Please design the side arm of a cart's bumper, one pattern for left and right. Its job is to widen the bumper to the frame's 600 mm while staying low and out of the spray.

Zero is the centre line of the front bar, a 25 x 25 x 2 stainless tube across the cart. The bar's centre line ends 145 mm from the cart's middle, mitred at 30 degrees for an arm that sweeps back by 60 degrees. The frame ends 420 mm behind the bar, and the whole bumper moves back by 100 mm when pushed. A sensor lead will be tied along the arm.

Worst case, the arm's tip hooks a post and the drive pushes with 920 N straight along the cart. Constant wetting with spray chemicals. 50 a year.

To match the bar I use the same 25 x 25 x 2 tube in 304, with a 30 degree mitre at one end and a square cut at the other.

The length follows from the width. At 60 degrees, 290 mm of tube moves the tip 145 mm outward, to 290 mm from the middle. The tube's own half width takes the outer corner to just over 300 mm. The tip's rear corner then lies 257 mm behind the bar, or 357 mm with the bumper pushed in, clear of the frame at 420 mm.

A 920 N push along the cart acts on a 145 mm lever about the mitre: 133 Nm, or 112 MPa at a modulus of 1,187 mm³. 304 yields at around 200 MPa.

There are no holes. A square end is simple to close with a welded cap, and the lead is tied round the tube. Turned over, the same piece serves the other side. It is TIG-welded, then passivated.

The part in CadQuery (millimetres):

```python
"""Bow flank."""

from math import radians, tan
import cadquery as cq

MAST = 25
MAST_WALL = 2
MAST_R = 4
BOW_SWEEP = 60
BOW_FLANK_L = 290


def bar(size, r, length):
    return (
        cq.Workplane("YZ", origin=(-MAST, 0, 0))
        .rect(size, size)
        .extrude(length + MAST)
        .edges("|X")
        .fillet(r)
    )


def sawn(size, wall, r, length, start):
    """Hollow section along x from 0, mitred about z."""
    tube = bar(size, r, length).cut(bar(size - 2 * wall, r - wall, length))
    skew = size * tan(radians(start))
    waste = (
        cq.Workplane("XY")
        .polyline([(-skew, -size), (skew, size), (-2 * size, size), (-2 * size, -size)])
        .close()
        .extrude(size, both=True)
    )
    return tube.cut(waste)


result = sawn(MAST, MAST_WALL, MAST_R, BOW_FLANK_L, -BOW_SWEEP / 2)
```
